Needed: 200,000 a year of the fixed front body of a drive tray, which holds its lever, latch and lights. Datum: x rearward from the front, y left, z up from the underside; mm.
- Bay 77.5 wide, 16 pitch.
- Metal wall behind, from x 24.5; 2.2 × 8 screws at y ±28.5, z 11; tongue 6.5 wide, 1.5 long at y 0.
- Lever pin: upright at x 7.7, y 34; shank 2.2, neck 2.4 with a knurl 2.6 across, head 2.8; up to 45 N on one end. Toes sweep a 7 radius; the lever opens 60 degrees.
- Button: y −33 to −22.7, stroke 2.1; blade 1.6 × 6.8 at y −27.85, from z 1.5 up; to each side of it a snap leg 4 high at z 6, its outer face 4.4 from the blade's middle, with a 0.65 barb; key 1.4 × 2 at y −23.6, z 13.4.
- Pawl: upright trunnions 2.2 across at x 22.7, y −12.5. Its hook reaches forward to the lever at y −16.75 to −12.45; the lever's tenon, 10.4 high, enters beside it at y −11.45.
- Lenses 1.6 square at y −35.1, z 2.4 and 11.1.
- Shield spring: four arches above, at y ±9.4 (12.4 wide) and ±28.5 (15 wide), sinking to z 11.3; 0.08 sole below; a finger at each side, z 2 to 5.6, reaching forward to x 20.55 on the left and 20.8 on the right.
- Cooling air passes through. UL 94 V-0.

Almost every neighbour moves or slides in along x, so I mould the housing in PC-ABS V0 with the main pull along x. Vents, button ways and lens windows then need no slides. The roof's wells and the pin's holes do, and so do the outer faces, which run up to 24.5 along the pull without draft.

The ejectors push along x and can't act on the outer sides, so these bear no ejector marks. They push on the rear edges, at x = 24.5: blades on the 1.2 side skins, above the fingers' notches, and sleeves round the core pins of the two screw bosses. Their marks mustn't stand proud, as the screws draw these edges up to the metal wall.

It is a box cored out from the rear, with a 1.5 wall at x = 12.3 and mostly 1.2 skins. In front, two 2 mm plates form the ears. The pin's neck is tight in the upper plate, and the shank slips in a 2.3 hole in the lower one. The shank bears there over about 1.6, so 45 N gives 45 / (2.2 × 1.6) = 13 MPa.

The blade runs in a sleeve to x = 16.9, which keeps the button straight. The pawl's slots are open to the rear, so it drops in and the metal wall shuts them. Thirty-degree funnels lead the lenses into their windows. The screws bite in 4.8 bosses with 1.85 pilot holes. Wells in the roof take the arches' tips, and a 0.1 recess lets the sole lie flush.

The part in CadQuery (millimetres):

```python
"""Housing."""

from math import radians, sqrt, tan
import cadquery as cq

WIDTH, HEIGHT, DEPTH = 76.4, 15.5, 24.5  # of the plastic front
SIDE, MID = WIDTH / 2, HEIGHT / 2
EDGE, PLAY = 0.4, 0.2
DRAFT = 0.6
VENT_DRAFT = 1
LEAN = tan(radians(DRAFT))
STRIP_T = 0.08
BEND_R = 0.6
PANEL_Y = 36
ARCHES = [(-28.5, 15), (-9.4, 12.4), (9.4, 12.4), (28.5, 15)]  # y, width
SOLE_X = 16.5  # the sole lies flush under the housing, where the next tray's arches land
WALL_X = DEPTH + STRIP_T
TONGUE_W = 6.5
TONGUE_L = 1.5
STUB = 0.6
FIXINGS = [(-28.5, 11), (28.5, 11)]
LENS, LENS_L, LENS_Y, LENS_Z = 1.6, 1.5, -35.1, (11.1, 2.4)
FUNNEL_L = 1.5
FUNNEL_ANGLE = 30
LEDGE_BEVEL = 1.1
PLATE_T, FACE_X, FACE_BACK = 2, 12.3, 13.8
FACE_COLUMNS, SLOT_COLUMNS = range(2, 9), range(9)  # square vents above; slots below them
BLOCK_X, COLUMN_Y, SLANT_Y = 4.1, -33.2, -22.7  # the 45 degree seam meets the front at SLANT_Y
PIVOT, EAR_ROOT_Y, EAR_TIP_Y = (7.7, 34), 22.3, 31.2
EAR_R = SIDE - PIVOT[1]
POCKET_X, POCKET_Z, POCKET_GAP, REBATE_X = 14.2, 14.3, 0.5, 23
WELL_X, WELL_Z, REBATE_Z = 17.8, 11.3, 13.5  # the arches' tips sink into wells, and their roots are free to lean
SOLE_RECESS = 0.1
NOTCH_X, NOTCH_Z = 20, (1.6, 6)
SKIN, CEILING, CHAMBER_Y, TOE_ROOM_X, STOP_Y = 1.2, 12.5, -34, 15, 31
BOSS_D = 4.8
PILOT_D = 1.85
PILOT_L = 6
LATCH_WINDOW = (-21.6, -8, 2.4, HEIGHT - 2.4)  # y0, y1, z0, z1
FRONT_T = 2
VENT = 3
VENT_R = 0.5
VENT_PITCH = 3.9
VENT_Y = 25.6
LATCH_Z = 6
CLEAR = 0.3
BUTTON_Y = (COLUMN_Y + PLAY, SLANT_Y)
STROKE, PUSH_Y = BLOCK_X - FRONT_T, sum(BUTTON_Y) / 2
KEY, KEY_X = (-24.3, -22.9, 12.4, 14.4), 7  # y0, y1, z0, z1; it runs in a groove of the top plate
BLADE = (PUSH_Y - 0.8, PUSH_Y + 0.8, 1.5, 8.3)
SLEEVE_X = 16.9
SLEEVE_W = 4.2
LEG_Y = 4.4
LEG_T = 1.3
LEG_H = 4
BARB = 0.65
HUB_D = 3.4
TRUNNION_D = 2.2
ROCKER = (DEPTH - (HUB_D + PLAY) / 2, -12.5)
PIN_D = 2.2
PIN_HEAD_D = 2.8
PIN_HEAD_H, PIN_STEP, PRESS = 0.6, 0.1, 0.015


def span(plane, u0, u1, v0, v1):
    return plane.moveTo((u0 + u1) / 2, (v0 + v1) / 2).rect(u1 - u0, v1 - v0)


def level_plane(z):
    return cq.Workplane("XY", origin=(0, 0, z))


def front_plane(x):
    """A sketch in y and z, which extrudes toward +x."""
    return cq.Workplane("YZ", origin=(x, 0, 0))


def side_plane(y):
    """A sketch in x and z, which extrudes toward -y."""
    return cq.Workplane("XZ", origin=(0, y, 0))


def vents(columns, z, height=VENT):
    return (
        front_plane(FACE_X)
        .pushPoints([(VENT_Y - column * VENT_PITCH, z) for column in columns])
        .rect(VENT - 2 * VENT_R, height - 2 * VENT_R)
        .offset2D(VENT_R)
        .extrude(FACE_BACK - FACE_X, taper=VENT_DRAFT)
    )


def pin_seat():
    """Tight on the pin's neck in the top plate, a slip fit in the bottom one"""
    seat = cq.Workplane("XY")
    for size, depth in ((PIN_HEAD_D + PLAY / 2, PIN_HEAD_H), (PIN_D + 2 * PIN_STEP - PRESS, MID), (PIN_D + PLAY / 2, HEIGHT)):
        seat = seat.union(cq.Workplane("XY", origin=(*PIVOT, HEIGHT)).circle(size / 2).extrude(-depth))
    return seat


def lens_holes(plane, size=LENS + PLAY):
    return plane.pushPoints([(LENS_Y, z) for z in LENS_Z]).rect(size, size)


def button_guides():
    """The ways for the button's key and blade."""
    guides = cq.Workplane("XY")
    for (y0, y1, z0, z1), end in ((KEY, KEY_X + STROKE + CLEAR), (BLADE, SLEEVE_X)):
        guides = guides.union(
            span(front_plane(BLOCK_X), y0 - PLAY / 2, y1 + PLAY / 2, z0 - PLAY / 2, z1 + PLAY / 2)
            .extrude(end - BLOCK_X, taper=DRAFT)
        )
    return guides


def latch_window():
    """It runs on into the arches' wells, so that the lever's tenon passes under the ceiling"""
    return span(front_plane(FACE_X), *LATCH_WINDOW).extrude(POCKET_X + PLAY - FACE_X, taper=VENT_DRAFT)


def arch_pockets():
    pockets = span(level_plane(REBATE_Z), REBATE_X, DEPTH, -PANEL_Y - POCKET_GAP, PANEL_Y + POCKET_GAP).extrude(HEIGHT - REBATE_Z)
    for end, rise, taper in ((DEPTH, HEIGHT - POCKET_Z, 0), (WELL_X, WELL_Z - POCKET_Z, VENT_DRAFT)):
        for y, width in ARCHES:
            pockets = pockets.union(
                span(level_plane(POCKET_Z), POCKET_X, end, y - width / 2 - POCKET_GAP, y + width / 2 + POCKET_GAP)
                .extrude(rise, taper=taper)
            )
    return pockets


def sole_recess():
    """With a bevel that clears the sole's bend"""
    return (
        side_plane(0)
        .polyline([(SOLE_X - PLAY, 0), (DEPTH, 0), (DEPTH, SOLE_RECESS + BEND_R), (DEPTH - BEND_R, SOLE_RECESS), (SOLE_X - PLAY, SOLE_RECESS)])
        .close()
        .extrude(PANEL_Y + PLAY, both=True)
    )


def housing_hollow():
    """Round the two screw bosses and the blade's sleeve, with the light pipes' chamber running on into the column"""
    # The chamber ends in a funnel to each lens hole
    mouth = LENS + PLAY + 2 * FUNNEL_L * tan(radians(FUNNEL_ANGLE))
    funnels = lens_holes(front_plane(LENS_L + FUNNEL_L), mouth).extrude(-FUNNEL_L, taper=FUNNEL_ANGLE)
    room = span(level_plane(0), LENS_L + FUNNEL_L, DEPTH, -SIDE, 0).extrude(HEIGHT)
    hollow = (
        span(front_plane(DEPTH), SKIN - SIDE, CHAMBER_Y, SKIN, CEILING)
        .extrude(LENS_L - DEPTH, taper=DRAFT)
        .intersect(room.union(funnels))
    )
    for left, x in ((STOP_Y - SKIN, FACE_BACK), (SIDE - SKIN, TOE_ROOM_X + SKIN)):
        hollow = hollow.union(
            span(front_plane(DEPTH), SKIN - SIDE, left, SKIN, CEILING).extrude(x - DEPTH, taper=DRAFT)
        )
    hollow = hollow.edges(cq.selectors.NearestToPointSelector((FACE_BACK, CHAMBER_Y, MID))).chamfer(LEDGE_BEVEL)
    bosses = (
        front_plane(FACE_BACK)
        .pushPoints([(y, z + BOSS_D / 2) for y, z in FIXINGS])
        .slot2D(2 * BOSS_D, BOSS_D, 90)
        .extrude(DEPTH - FACE_BACK, taper=DRAFT)
    )
    sleeve = (
        span(front_plane(FACE_BACK), PUSH_Y - SLEEVE_W / 2, PUSH_Y + SLEEVE_W / 2, 0, FIXINGS[0][1])
        .extrude(SLEEVE_X - FACE_BACK, taper=DRAFT)
    )
    return hollow.cut(bosses).cut(sleeve)


def slant(x):
    return x, SLANT_Y + x


housing = (
    cq.Workplane("XY")
    .moveTo(0, -SIDE)
    .lineTo(DEPTH, -SIDE)
    .lineTo(DEPTH, SIDE)
    .lineTo(PIVOT[0], SIDE)
    .threePointArc((PIVOT[0] - EAR_R / sqrt(2), PIVOT[1] + EAR_R / sqrt(2)), (PIVOT[0] - EAR_R, PIVOT[1]))
    .lineTo(PIVOT[0] - EAR_R, EAR_TIP_Y)
    .lineTo(FACE_X, EAR_ROOT_Y)
    .lineTo(*slant(FACE_X))
    .lineTo(*slant(BLOCK_X))
    .lineTo(BLOCK_X, COLUMN_Y + BLOCK_X * LEAN)
    .lineTo(0, COLUMN_Y)
    .close()
    .extrude(HEIGHT)
    .faces("<Y")
    .edges("not >X")
    .fillet(EDGE)
)

# Room between the plates for the lever and the button, and for the toe's swing
housing = housing.cut(
    span(front_plane(0), COLUMN_Y, SIDE + 1, PLATE_T, HEIGHT - PLATE_T).extrude(FACE_X, taper=DRAFT)
).cut(
    span(front_plane(FACE_X), STOP_Y, SIDE + 1, PLATE_T + FACE_X * LEAN, HEIGHT - PLATE_T - FACE_X * LEAN)
    .extrude(TOE_ROOM_X - FACE_X)
)

# Cored out from the rear; pilot holes, vents and windows
pilots = front_plane(DEPTH).pushPoints(FIXINGS).circle(PILOT_D / 2).extrude(-PILOT_L, taper=DRAFT)
leg_windows = (
    front_plane(FACE_X)
    .pushPoints([(PUSH_Y + side * (LEG_Y - (LEG_T + BARB) / 2), LATCH_Z) for side in (1, -1)])
    .rect(LEG_T + BARB + PLAY, LEG_H + 2 * PLAY)
    .extrude(FACE_BACK - FACE_X, taper=VENT_DRAFT)
)
housing = (
    housing.cut(housing_hollow())
    .cut(pilots)
    .cut(vents(FACE_COLUMNS, MID + VENT_PITCH))
    .cut(vents(SLOT_COLUMNS, MID - VENT_PITCH / 2, VENT + VENT_PITCH))
    .cut(leg_windows)
    .cut(lens_holes(front_plane(0)).extrude(LENS_L))
    .cut(button_guides())
    .cut(latch_window())
)

# Slots for the pawl's trunnions, which the cross wall shuts, and the notch for the frame's tongue
housing = housing.cut(
    level_plane(0)
    .moveTo(DEPTH, ROCKER[1])
    .slot2D(2 * (DEPTH - ROCKER[0]) + TRUNNION_D + PLAY, TRUNNION_D + PLAY)
    .extrude(HEIGHT)
).cut(
    span(level_plane(0), WALL_X - TONGUE_L - STUB, DEPTH, -(TONGUE_W + PLAY) / 2, (TONGUE_W + PLAY) / 2)
    .extrude(PLATE_T)
)

# Room for the EMI spring's arches, sole and side fingers
housing = housing.cut(arch_pockets()).cut(sole_recess())
for y in (-SIDE + SKIN + PLAY, SIDE):
    housing = housing.cut(span(side_plane(y), NOTCH_X, DEPTH, *NOTCH_Z).extrude(SKIN + PLAY))
housing = housing.cut(pin_seat())

result = housing
```
